- Closes the front half of a delivery robot's base; 1,500 a year. Sizes from the robot's centre and the floor.
- Outline, shared with the rear cover: 201 to each side at the joint (0 ahead), 245 ahead, corners R75, height 36 to 217 in front and 33.4 to 219.6 at the joint.
- Rear cover's tongues: 1.4 thick, 2.8 long, inside the side walls, heights 50 to 205.
- Frame lips: 231 ahead, bearing at ±95, heights 116 and 193.
- Chassis: underside at 100, M4 nuts at ±92, 213 ahead.
- Stop button: 22.3 hole in a 3 mm panel, height 161; head 30 wide, 22 high, flush, with 10 of finger room.
- Sonar: 16 mm barrels at ±13, screws at ±30, height 201, board 231 ahead.
- Lights: 18 high from ±77 outward, height 168; board screws at ±68 and ±158, 214 ahead.
- Wheels: outer faces 187.5 to each side; underside open from 74 ahead to the joint.
- Top opening: takes the floor of the lidar's gap, 14.5 inside the outline, and the tower's hooks, out to 185.5 on each side.
- Rubber skirt: glued underneath, 10 to 15 inside the outline.
- Trolley knocks, mopping.

One glossy shell has to join many fittings, so it is injection moulded in ABS with 3 mm walls. The mould opens fore and aft. Sides, top and bottom lean by 0.6 degrees and the shell is widest at the joint, so the core draws out backwards.

- The button sits in a well 22 mm deep, which puts its head flush where trolleys cannot strike it. The well is 56 mm wide at its mouth and tapers by 5 degrees, leaving 13 mm round the head there and 11 mm at the floor.
- The plastic is fed into the well's floor. Drilling the button's hole removes the mark.
- Four hollow bosses bear on the frame's lips and pass knocks to the steel.
- Two ribbed ledges take the M4 screws from below, so none shows. Their 5.5 mm holes let the cover be set to its neighbours. These lie across the mould's draw and are drilled afterwards.
- The ledges run 36 mm back. Parallel faces would drag on the core, and a thickness of 2.4 mm would sink the gloss in front, so their undersides and edges lean by 0.6 degrees, from 2 mm thick at the wall to 1.6 mm at the end. Their tops stay level to bear on the chassis, and slide free once the undersides let go.
- Each light's lens lies in a 3 mm deep pocket. The wall bulges inward there, so 2.5 mm remain behind the lens.
- The light boards' posts at ±68 are 28 mm long. With 14 mm holes and 0.7 degrees of lean, like the shorter posts at ±158, they would be solid for the last 14 mm, 6.7 mm thick on a 3 mm wall, and would leave sink marks beside the lenses. Their holes therefore run 27.5 mm deep, with post and hole leaning by 0.25 degrees. That leaves 2.1 mm round the hole, as on the sonar's bosses. Sleeves push these posts off the core's slim pins.
- Half the wall is cut away at the joint for the rear cover's tongues.

The model, in build123d:

```python
"""Front cover. The front looks toward -y."""

import functools
import math
from build123d import *

DEPTH = 490
CORNER = 75
END = DEPTH / 2
WALL = 3
DRAFT = 0.6                                         # the base's sides and top lean away from its parting
RIB = 1.7                                           # ribs behind the covers
BASE_LOW, BASE_TOP, BASE_SIDE = 36, 217, 201        # heights at the ends; half width at the parting
BASE_TOP_FLANGE, BASE_LOW_FLANGE = 14, 15
STOP_Z = 161
STOP_WELL = 56
STOP_DEEP = 22
STOP_HOLE = 22.3
STOP_NOTCH = (3.2, 24.1)                            # the hole's key notch to IEC 60947-5-1
SONAR_X, SONAR_Z, SONAR_D = 13, 201, 16
LIGHT_X, LIGHT_END, LIGHT_Z, LIGHT_HIGH = 77, -187, 168, 18
PLATE = 3
WING_Z = 103
LIP_Y = 231
LEDGE, PARTING_GAP = (18, 2, 12), 0.6               # width, thickness at the wall and ribs of the front cover's ledges
SEAT_Z = (116, 193)
LED_HOLE_X = 45
LED_X = 113
LED_Y = -214


def pair(x, y):
    """A place on the right and its twin on the left."""
    return [(-x, y), (x, y)]


CLEAR = {2.2: 2.5, 2.9: 3.2, 3: 3.4, 4: 4.5, 5: 5.5, 6: 6.6}
PILOT = {2.2: 1.7, 2.9: 2.3}
COVER_SEATS = [p for z in SEAT_Z for p in pair(95, z)]               # x, z
LEDGE_SCREWS = pair(92, -213)
SONAR_SCREWS = pair(30, SONAR_Z)
LIGHT_SCREWS = [(s * (LED_X + u), LIGHT_Z) for s in (-1, 1) for u in (-LED_HOLE_X, LED_HOLE_X)]


def tan(degrees):
    return math.tan(math.radians(degrees))


def level(z):
    """Sketch in x, y; looks up."""
    return Plane.XY.offset(z)


def across(y):
    """Sketch in x, z; looks forward."""
    return Plane.XZ.offset(-y)


def along(x):
    """Sketch in y, z; looks to the right."""
    return Plane.YZ.offset(x)


def outline(plane, points, radius=0):
    with BuildSketch(plane) as sketch:
        Polygon(*(points if Face(Wire.make_polygon(points)).normal_at().Z > 0 else points[::-1]), align=None)
        if radius:
            fillet(sketch.vertices(), radius)
    return sketch.sketch


def patch(plane, u, v, radius=0):
    """A rectangle between the two u and the two v."""
    return outline(plane, [(u[0], v[0]), (u[1], v[0]), (u[1], v[1]), (u[0], v[1])], radius)


def slots(plane, points, long, wide, angle=0):
    with BuildSketch(plane) as sketch:
        with Locations(*points):
            SlotOverall(long, wide, rotation=angle)
    return sketch.sketch


def span(middle, size):
    return middle - size / 2, middle + size / 2


def block(x, y, z):
    """The room between the two x, y and z."""
    (x0, x1), (y0, y1), (z0, z1) = sorted(x), sorted(y), sorted(z)
    return Solid.make_box(x1 - x0, y1 - y0, z1 - z0, Plane((x0, y0, z0)))


def pins(plane, points, d, long, taper=0):
    """Round posts from the plane, along its normal or (long < 0) against it, that widen by the taper."""
    far = d / 2 + abs(long) * tan(taper)
    seats = [Plane(plane.from_local_coords(p), z_dir=plane.z_dir * math.copysign(1, long)) for p in points]
    return [Solid.make_cone(d / 2, far, abs(long), s) if taper else Solid.make_cylinder(d / 2, abs(long), s) for s in seats]


def holes(plane, points, d, deep, taper=0):
    add(pins(plane, points, d, deep, -taper), mode=Mode.SUBTRACT)


def fin(plane, u, v, high, draft=DRAFT):
    """A drafted rib or pad that stands on the plane, along its normal or (high < 0) against it."""
    less = abs(high) * tan(draft)
    tip = patch(plane.offset(high), (u[0] + less, u[1] - less), (v[0] + less, v[1] - less))
    return Solid.make_loft([patch(plane, u, v).wire(), tip.wire()], ruled=True)


FAR = (-1200, 1200)


def base_plan(z, inset, past=0):
    """The front half of the base's footprint; its sides lean in from the parting."""
    side = BASE_SIDE - inset
    with BuildSketch(level(z)) as sketch:
        add(outline(Plane.XY, [(-side - past * tan(DRAFT), past), (-side + (END - inset) * tan(DRAFT), inset - END),
                               (side - (END - inset) * tan(DRAFT), inset - END), (side + past * tan(DRAFT), past)]))
        fillet(sketch.vertices().group_by(Axis.Y)[0], CORNER - inset)
    return sketch.sketch


@functools.cache
def base_tub(inset, past=0):
    """The front half of the base as a solid, so far inside its skin, running so far past the parting."""
    rise = (END + 20) * tan(DRAFT)
    with BuildPart() as tub:
        extrude(base_plan(0, inset, past), 300)
        extrude(outline(along(-250), [(-END, BASE_LOW + inset), (20, BASE_LOW + inset - rise), (20, BASE_TOP - inset + rise), (-END, BASE_TOP - inset)]),
                500, mode=Mode.INTERSECT)
        for end, radius in ((0, 10), (-1, 5)):
            rim = tub.faces().sort_by(Axis.Z)[end].edges().filter_by(lambda e: e.center().Y < past - 1)
            fillet(rim, radius - inset)
    return tub.part


@functools.cache
def base_openings():
    """What lies open in the top and the bottom of a base cover, with the wheels' room."""
    with BuildPart() as room:
        extrude(base_plan(130, BASE_TOP_FLANGE, 10), 170)
        extrude(base_plan(130, BASE_LOW_FLANGE, 10), -170)
        extrude(base_plan(60, 9, 10) & patch(level(60), FAR, (-74, 10)), -100)
    return room.part


@functools.cache
def base_shell():
    with BuildPart() as shell:
        add(base_tub(0))
        add(base_tub(WALL, 5), mode=Mode.SUBTRACT)
        add(base_openings(), mode=Mode.SUBTRACT)
    return shell.part


def base_layer(outer, inner):
    """The front half's wall between two insets, about the height of the lights."""
    return Solid.extrude(base_plan(LIGHT_Z - 30, outer).face(), (0, 0, 60)) - Solid.extrude(base_plan(LIGHT_Z - 40, inner, 5).face(), (0, 0, 80))


def light_shape(more, end=LIGHT_END):
    """The right light, grown by so much, as seen from the front."""
    long = 160
    strip = slots(across(end + more), [(LIGHT_X + long / 2, LIGHT_Z)], long + 2 * more, LIGHT_HIGH + 2 * more)
    return Solid.extrude(strip.face(), (0, -80, 0))


def both(shape):
    return [shape, shape.mirror(Plane.YZ)]


@functools.cache
def light_pocket():
    return light_shape(0) & base_layer(-5, WALL)


def lap(play, y):
    """The inner half of the side walls at the parting, where the rear cover reaches into the front one."""
    return both(block((BASE_SIDE - WALL - 1, BASE_SIDE - WALL / 2 + play), y, (BASE_LOW + 14 - play, BASE_TOP - 12 + play)))


def stop_notch():
    return block(span(0, STOP_NOTCH[0]), (-END, STOP_DEEP + 2 * WALL - END), (STOP_Z + STOP_HOLE / 2 - 1, STOP_Z + STOP_NOTCH[1] - STOP_HOLE / 2))


def sonar_seats(side):
    """Two ports in a cover's end, and two bosses behind them."""
    holes(across(side * END), pair(SONAR_X, SONAR_Z), SONAR_D + 0.4, side * WALL)
    add(pins(across(side * LIP_Y), SONAR_SCREWS, 6, -side * (END - LIP_Y - WALL + 0.5), 1))
    holes(across(side * LIP_Y), SONAR_SCREWS, PILOT[2.9], -side * 10.5, 0.5)


@functools.cache
def make_front_cover():
    face, inside = across(-END), across(WALL - END)
    with BuildPart() as cover:
        add(base_shell())
        add([*lap(0.1, (-3.5, 1)), block(FAR, (-PARTING_GAP, 1), FAR)], mode=Mode.SUBTRACT)
        # a pocket for each light lens, with windows for the LEDs
        add(both(light_shape(WALL) & base_layer(WALL / 2, 2 * WALL - 0.5)))
        add(both(light_pocket()), mode=Mode.SUBTRACT)
        for x in ((LIGHT_X + 6, LED_X + LED_HOLE_X - 7), (LED_X + LED_HOLE_X + 7, 184)):
            add(both(Solid.extrude(patch(across(-190), x, span(LIGHT_Z, 10), 3).face(), (0, -70, 0))), mode=Mode.SUBTRACT)
        # the well of the stop button and the sonar's ports
        add(pins(inside, [(0, STOP_Z)], STOP_WELL + 2 * WALL - 0.6, -STOP_DEEP, -5))
        holes(face, [(0, STOP_Z)], STOP_WELL, -STOP_DEEP, 5)
        holes(face, [(0, STOP_Z)], STOP_HOLE, -30)
        add(stop_notch(), mode=Mode.SUBTRACT)
        sonar_seats(-1)
        # ledges that are screwed to the chassis from below, bosses that bear on the frame, and those of the LED boards
        for x, y in LEDGE_SCREWS:
            top, reach = WING_Z - PLATE, y + 7 + END - WALL
            add(fin(inside, span(x, LEDGE[0]), (top - LEDGE[1], top + 1), -reach) & block(FAR, FAR, (0, top)))      # its top stays level
            add([fin(inside, span(x + u, RIB + 0.3), (top - LEDGE[2], top - 0.5), -reach) for u in span(0, LEDGE[0] - RIB - 0.7)])
        holes(level(WING_Z - PLATE), LEDGE_SCREWS, CLEAR[5], -LEDGE[1])
        add(pins(across(-LIP_Y), COVER_SEATS, 9, END - LIP_Y - WALL + 0.5, 1))
        holes(across(-LIP_Y), COVER_SEATS, 6, 10.5, 0.5)
        room = base_tub(WALL + 0.5, 5) + both(light_shape(1) & base_layer(WALL + 1, 10))
        for x, z in LIGHT_SCREWS:
            # the inner posts are long, and hollow down to the wall
            reach, lean, deep, narrowing = (room, 0.7, 14, 0.5) if abs(x) > LIGHT_X else (base_tub(WALL / 2, 5), 0.25, 27.5, 0.25)
            add(pins(across(LED_Y), [(x, z)], 6, 40, lean)[0] & reach)
            holes(across(LED_Y), [(x, z)], PILOT[2.9], deep, narrowing)
    return cover.part


result = make_front_cover()
```
